A small camera drone is switched on by a key in its roof. This piece passes the finger's push to a tact switch inside.

Heights are from the roof's outer face, on the axis of the hole:
- The roof is 1.0 mm thick, with a round hole of 8.3 mm.
- The switch's stem is 3.5 mm across. Its top rests at −3.2 mm and travels 0.3 mm.
- The switch's body begins at −4.8 mm.
- The piece goes in from inside, and must not fall out or be pulled out.
- Tolerances in roof and board must never hold the switch down.
- It must be found by touch and still stand proud when pressed.
- 60,000 a year.

The danger here is a button that keeps the switch pressed when the parts stack up badly. So it rests on the switch alone: a 2.6 mm stem reaches down to −3.2 mm, and the retaining flange hangs 0.4 mm clear under the roof.

It is moulded in ABS. The cap is 8 mm across, with 0.15 mm of play all round in the hole. It stands 0.6 mm proud, so 0.3 mm remains when it is pressed. The 10 mm flange is wider than the hole and keeps the button in.

Behind the cap I core out a ring between stem and skirt. The cap is then 1.1 mm thick and the skirt 1.0 mm. A solid stem would still be a thick lump: 2.6 mm of ABS behind a 1.1 mm cap, which would sink in the middle of the visible face. So the stem has a blind hole of 1.4 mm on its axis, 2.7 mm deep from its tip; that leaves it a wall of 0.6 mm, about half the cap's. The mould parts in the flange, away from the face that the finger touches.

The model, in CadQuery:

```python
"""Power button."""

import cadquery as cq

ROOF_WALL = 1.0
CROWN = 65
GPS_BOARD = (38, 25, 0.8)
GPS_AT = (-25, 0, 56)
BUTTON_D = 8
BUTTON_FLOAT = 0.4
SWITCH_H, SWITCH_STEM = 3.4, 1.6


def make_power_button():
    """z = 0 is the crown. It rests on the switch with its flange clear of the shell, so that no tolerance can hold the switch down."""
    stem, flange = GPS_AT[2] + GPS_BOARD[2] + SWITCH_H + SWITCH_STEM - CROWN, -ROOF_WALL - BUTTON_FLOAT
    # The stem is cored up to the cap, so that the visible face doesn't sink
    section = [
        (0, -0.5),
        (0.7, -0.5),
        (0.7, stem),
        (1.3, stem),
        (1.3, -0.5),
        (BUTTON_D / 2 - 1, -0.5),
        (BUTTON_D / 2 - 1, flange - 1),
        (BUTTON_D / 2 + 1, flange - 1),
        (BUTTON_D / 2 + 1, flange),
        (BUTTON_D / 2, flange),
        (BUTTON_D / 2, 0.6),
        (0, 0.6),
    ]
    return (
        cq.Workplane("XZ")
        .polyline(section)
        .close()
        .revolve(360, (0, 0), (0, 1))
        .faces(">Z")
        .edges()
        .fillet(0.5)
    )


result = make_power_button()
```
